This part backs the rubber disc of a spring-loaded water check and guides it from above. Measure upward from the disc's underside, check shut.

The disc is 42 mm across and 3 thick, with a 9 mm hole. A guide plate, 3 thick, lies under it, and a 3.5 × 13 tapping screw comes up through both. A fixed plate has its underside at 25.4, is 1.5 thick and has a 9 mm hole on the axis. The spring, 16 outside and 13.8 inside, works between that plate and this part: 19.4 long when shut, solid at 6.6. The check must lift 10 and stop there. Above the plate there is room 23 across, up to 38.9. The part goes in through a 48 mm bore.

Spring load is 13 to 22 N. Reverse pressure, up to 10.3 bar, presses the disc on a 35 mm seat ring. Cold to 60 °C water; 60,000 a year.

One moulding does four jobs: it backs the disc, seats the spring, guides the check and stops it. I choose acetal, which slides on metal in water and holds a thread formed by a screw.

The plate is 3 mm thick, with a skirt round the disc that ends 1 mm short of its sealing face. At 46.6 mm outside it passes the 48 bore. An 8.8 mm hub fills the disc's hole down to its underside, so the screw clamps the guide on the hub and doesn't squash the rubber.

A hollow pin, 8.5 mm nominal, runs in the fixed plate's hole and still reaches through it when shut. Round it a 17 mm recess takes the spring. The recess's rim stands 15.4 above the datum, so it meets the plate after exactly 10 mm, with the spring 2.8 mm from solid. The rim also stiffens the plate, which bare would see about 44 MPa under reverse pressure. Walls are 2 to 3 mm, with draft.

CAD program (CadQuery, mm):

```python
"""Disc holder."""

import cadquery as cq

SQUEEZE = 0.4
SEAT_Z = 41
LEDGE_Z = 62.5
NOTCH_DEEP = 5
DISC_T, DISC_D, HUB_HOLE, LIFT = 3, 42, 9, 10
HOLDER_T, HOLDER_WALL, SKIRT_Z, PIN_D, RECESS_D, PILOT_D, PILOT_DEEP = 3, 2.2, 1, 8.5, 17, 2.8, 13
RETAINER_T = 1.52
CHECK_Z = SEAT_Z - SQUEEZE
RETAINER_TOP = LEDGE_Z + NOTCH_DEEP
RETAINER_Z = RETAINER_TOP - RETAINER_T


def outline(points):
    """A sketch through (x, y) corners; a third number rounds that corner."""
    corners = [p[:2] for p in points]
    sketch = cq.Sketch().polygon(corners + corners[:1])
    for x, y, radius in [p for p in points if len(p) == 3]:
        sketch = sketch.reset().vertices(cq.selectors.NearestToPointSelector((x, y, 0))).fillet(radius)
    return sketch.reset()


top, stop, tip, lean = DISC_T + HOLDER_T, RETAINER_Z - LIFT - CHECK_Z, RETAINER_TOP + 0.5 - CHECK_Z, 0.15
pin, recess, skirt, hub = PIN_D / 2, RECESS_D / 2, DISC_D / 2 + 0.1, HUB_HOLE / 2 - 0.1
profile = outline([
    (0, PILOT_DEEP), (PILOT_D / 2 - 0.05, PILOT_DEEP), (PILOT_D / 2 + 0.07, 0), (hub, 0), (hub + 0.05, DISC_T), (skirt, DISC_T),
    (skirt + 0.05, SKIRT_Z), (skirt + HOLDER_WALL, SKIRT_Z), (skirt + HOLDER_WALL - lean, top, 1), (recess + HOLDER_WALL + lean, top, 1),
    (recess + HOLDER_WALL, stop), (recess + lean, stop), (recess, top, 0.4), (pin + 0.1, top, 0.8), (pin - lean, tip, 0.8),
    (pin - HOLDER_WALL + lean, tip), (pin - HOLDER_WALL, PILOT_DEEP + 2), (0, PILOT_DEEP + 2)])

result = cq.Workplane("XZ").placeSketch(profile).revolve(360, (0, 0, 0), (0, 1, 0))
```
